Twenty-four lithium cells make up a satellite's battery, and their thin welded straps must not carry them through the launch. Two of these parts, one near each end of the cells, are to carry them instead.

The cells are 33 mm in diameter, 60 mm high and 115 g each. Seen from the pack's middle they stand at x ±18 and ±54, y ±18, ±54 and ±90. Neighbouring cans can be at different voltages. The part is clamped by M4 screws at x ±69, y 0 and ±72, between supports 8 mm in diameter. The case leaves 154 x 228 mm. A heater strip round the cells begins 12 mm from the part's outer face.

Launch gives 15 g in any direction, or 17 N a cell. Two a year.

Because the cans differ in voltage, the holder must insulate. Phenolic laminate does, and a router mills all 30 holes and the outline from flat sheet in one setting. A laser would char the edges, and char conducts and holds glue badly.

The cell holes are 33.3 mm, which leaves 0.15 mm all round for adhesive and a web of 2.7 mm between neighbours at 36 mm pitch. In a sheet 3 mm thick, each cell has π × 33 × 3 = 311 mm² of bond. Even if one holder carried a cell alone, 17 N would load the glue with only 0.05 MPa. The sheet stays 9 mm clear of the heater.

The outline is 152 x 222 mm with 4 mm corners. It keeps more than 4 mm of material outside the cell holes and the 4.5 mm screw holes, and fits the case with at least 1 mm a side to spare.

CAD program (OpenSCAD, mm):

```openscad
// Cell holder.

$fn = 96;

CLEAR_4 = 4.5;
LI_D = 33;
LI_PITCH = 36;
LI_X = [for (k = [0:3]) (k - 1.5) * LI_PITCH];
LI_Y = [for (k = [0:5]) (k - 2.5) * LI_PITCH];
PILLARS = [for (x = [-69, 69], y = [-2, 0, 2]) [x, y * LI_PITCH]];
HOLDER_T = 3;
HOLDER_W = 152;
HOLDER_L = 222;
HOLDER_R = 4;

// Round holes, to be subtracted from a 2D profile.
module holes(d, points) {
    for (p = points)
        translate(p) circle(d = d);
}

module holder() {
    linear_extrude(HOLDER_T)
        difference() {
            offset(r = HOLDER_R)
                square([HOLDER_W - 2 * HOLDER_R, HOLDER_L - 2 * HOLDER_R], center = true);
            holes(LI_D + 0.3, [for (x = LI_X, y = LI_Y) [x, y]]);
            holes(CLEAR_4, PILLARS);
        }
}

holder();
```
